Four hydraulic hoses from a crane end at a plate in the boom-tip fork, where the grapple's own hoses begin. We need 600 of these plates a year.

- It carries four G3/8 bulkhead unions, thread 16.7 mm outside. Each has a 22 mm hexagon below the plate and a 22 mm lock nut, 7 mm thick, above.
- A union's thread reaches 30 mm up from the plate's underside. At least 10 mm must stay free above the nut for the crane's hose.
- A spanner must reach each nut with its neighbours in place.
- Datum: the middle of the four unions. Steel cheeks stand 48 mm to each side, and the plate is fixed to both. The boom's end plate is 47 mm in front; the cheeks end 43 mm behind.
- Allow 500 N of hose pull on each union, all four at once.
- Wet and dirty.

The unions set the spacing. A 22 mm hexagon is 25.4 mm over its corners, so a 42 mm pitch both ways leaves 16.6 mm between neighbours for the spanner's jaw, and 14 mm to each cheek.

The plate is 96 mm wide, to meet both cheeks for welding, and 84 mm deep, which keeps it 5 mm off the end plate and inside the cheeks' back edge. Holes of 17.5 mm pass the thread with 0.4 mm all round.

Thickness is a trade between stiffness and thread. At 10 mm, 30 - 10 - 7 = 13 mm stays free for the hose. Two unions pull with 1 kN at 27 mm from each cheek; through the holes 49 mm of width is left, so the stress is 1,000 x 27 / (49 x 10² / 6) = 33 MPa. Plain S355 is ample. The piece is flat, so it is laser-cut with its holes and tumbled, with no machining.

The part in build123d (millimetres):

```python
"""Bulkhead."""

import math
from build123d import *

LEAD = 0.5  # lead-in of a bored hole
FORK_GAP = 96
BULKHEAD_T = 10
BULKHEAD_L = 84
BULKHEAD_HOLE = 17.5
BULKHEAD_PITCH = 42


def outline(corners):
    """A face through corners that are rounded, each by its own radius."""
    points, arcs = [Vector(c[:2]) for c in corners], []
    for k, (b, corner) in enumerate(zip(points, corners)):
        back, on = (points[k - 1] - b).normalized(), (points[(k + 1) % len(points)] - b).normalized()
        half, r = math.radians(back.get_angle(on)) / 2, corner[2]
        arcs.append((b + back * (r / math.tan(half)), b + (back + on).normalized() * (r / math.sin(half) - r), b + on * (r / math.tan(half))))
    with BuildSketch() as sketch:
        with BuildLine():
            for before, arc, corner in zip(arcs[-1:] + arcs, arcs, corners):
                Line(before[2], arc[0])
                if corner[2]:
                    ThreePointArc(*arc)
        make_face()
    return facing_up(sketch.sketch)


def facing_up(sketch):
    face = sketch.face()
    return face if face.normal_at().Z > 0 else -face


def chamfered(section):
    """A section's corners as (radius, z), with their chamfers."""
    points, out = [Vector(d / 2, z) for d, z, _ in section], []
    for k, (b, (_, _, c)) in enumerate(zip(points, section)):
        out += [b + (n - b).normalized() * c for n in (points[k - 1], points[(k + 1) % len(points)])] if c else [b]
    return [(p.X, p.Y) for p in out]


def turned(section, outside=(), inside=()):
    """The half section of a round piece, with its grooves, ready to revolve about z."""
    with BuildSketch(Plane.XZ) as sketch:
        Polygon(*chamfered(section), align=None)
        for grooves, side in ((outside, Align.MIN), (inside, Align.MAX)):
            for d, z0, z1 in grooves:
                with Locations((d / 2, z0)):
                    Rectangle(15, z1 - z0, align=(side, Align.MIN), mode=Mode.SUBTRACT)
    return sketch.sketch


def round_piece(section, outside=(), inside=()):
    with BuildPart() as piece:
        revolve(turned(section, outside, inside), Axis.Z)
    return piece.part


def bored(x, y, d, t):
    """The room of a bore through a plate, with a lead-in on both faces."""
    return Pos(x, y) * round_piece([(0, 0, 0), (d + 2 * LEAD, 0, 0), (d, LEAD, 0), (d, t - LEAD, 0), (d + 2 * LEAD, t, 0), (0, t, 0)])


def rectangle(x, y, r=0):
    return outline([(-x / 2, -y / 2, r), (x / 2, -y / 2, r), (x / 2, y / 2, r), (-x / 2, y / 2, r)])


BULKHEAD_PORTS = [(i * BULKHEAD_PITCH / 2, j * BULKHEAD_PITCH / 2) for i, j in ((-1, 1), (-1, -1), (1, -1), (1, 1))]
face = rectangle(FORK_GAP, BULKHEAD_L, 2)
t = BULKHEAD_T
bores = ()
holes = [(x, y, BULKHEAD_HOLE) for x, y in BULKHEAD_PORTS]

with BuildPart() as piece:
    extrude(face, t, dir=(0, 0, 1))
    for x, y, d in bores:
        add(bored(x, y, d, t), mode=Mode.SUBTRACT)
    for x, y, d in holes:
        with Locations((x, y, t)):
            Hole(d / 2)

result = piece.part
```
